- Joins a robot's flipper arm to its shaft, and keeps the track's idler wheel from sliding off.
- Datum: outer face of the idler's bronze flange, 22 mm across, which turns against this part; distances run outward.
- Shaft: 12.7 mm to 28.9 mm out, then 9.5 mm. Parallel key 3.175 mm square, 22.2 mm long, centred 14.5 mm out.
- Track edge: 14.3 mm out; the arm must pass clear of it.
- Arm: HDPE plate 9.5 mm thick, inner face 23.9 mm out, rounded root of 31.75 mm radius about the shaft. It must come off from outside.
- Torque: 24 N m either way, with shocks, when one arm bears alone.
- 200 a year, for outdoor use.

The weak partner is the plastic arm. Two M5 screws 22 mm apart would each push 24 / 0.022 = 1.1 kN, and even on the full 9.5 mm of plate that is 23 MPa, close to HDPE's yield. So the hub ends in a dog, 51 × 34 mm and 6 mm high, that fills a pocket in the arm. Its long flanks alone bring the mean pressure to about 10 MPa. The two M5 screws only keep the arm on.

I mill it from C45, broach the keyway and blacken it. The key carries 24 N m / 6.35 mm = 3.8 kN over 70 mm², or 54 MPa in shear.

The boss is 24 mm across, which leaves 4.15 mm over the keyway, and its end face holds the idler. The 32 mm body behind the dog is hidden by it and gives the arm no shoulder. The arm seats with the floor of its 6 mm deep pocket on the dog's end face, 29.7 mm from the boss's, and so stands 9.6 mm clear of the track. Two M4 set screws, one over the key and one at right angles, take up the 12.73 mm bore's play.

CAD program (build123d, mm):

```python
"""Arm hub. Its boss is the collar that holds the idler. Its dog lies in the arm's pocket and drives it; the screws only keep the arm on.
z = 0 is the boss's end face, 0.15 outward of the idler's flange for end play; z runs outward, x along the arm."""

from build123d import *

ARM_SCREW_R = 11
ARM_HUB_D, ARM_HUB_L, BOSS_D, BOSS_L, BOSS_SCREW_AT, ARM_THREAD_L = 32, 23.7, 24, 15, 7, 10
DOG_REAR = 18
DOG_FRONT = 33
DOG_W = 34
DOG_T = 6
DOG_R = 5
SHAFT_FIT = 12.73
KEY_W = 3.175
KEYWAY_TO = 7.85
CHAMFER = 0.5
FOOTED = (Align.CENTER, Align.CENTER, Align.MIN)


def dog_outline(play=0):
    with BuildSketch() as outline:
        with Locations(((DOG_FRONT - DOG_REAR) / 2, 0)):
            RectangleRounded(DOG_REAR + DOG_FRONT + 2 * play, DOG_W + 2 * play, DOG_R + play)
    return outline.sketch


def set_screw_holes(z, d=4):
    """Tapped: one over the key on +x, and one onto the shaft, which takes up the bore's play."""
    with BuildPart() as holes:
        with Locations(Pos(0, 0, z) * Rot(0, 90, 0), Pos(0, 0, z) * Rot(-90, 0, 0)):
            Cylinder(d / 2, BOSS_D, align=FOOTED)
    return holes.part


top = ARM_HUB_L + DOG_T
with BuildPart() as hub:
    Cylinder(BOSS_D / 2, BOSS_L, align=FOOTED)
    with Locations((0, 0, BOSS_L)):
        Cylinder(ARM_HUB_D / 2, ARM_HUB_L - BOSS_L, align=FOOTED)
    extrude(Pos(0, 0, ARM_HUB_L) * dog_outline(), amount=DOG_T)
    Hole(SHAFT_FIT / 2)
    chamfer(hub.edges().group_by(Axis.Z)[0] + hub.edges().group_by(Axis.Z)[-1], CHAMFER)
    Box(KEYWAY_TO, KEY_W, top, align=(Align.MIN, Align.CENTER, Align.MIN), mode=Mode.SUBTRACT)
    with Locations((0, ARM_SCREW_R, top), (0, -ARM_SCREW_R, top)):  # M5, for the arm
        Hole(5 / 2, ARM_THREAD_L)
        Hole(4.2 / 2, ARM_THREAD_L + 2.5)
    add(set_screw_holes(BOSS_SCREW_AT), mode=Mode.SUBTRACT)

result = hub.part
```
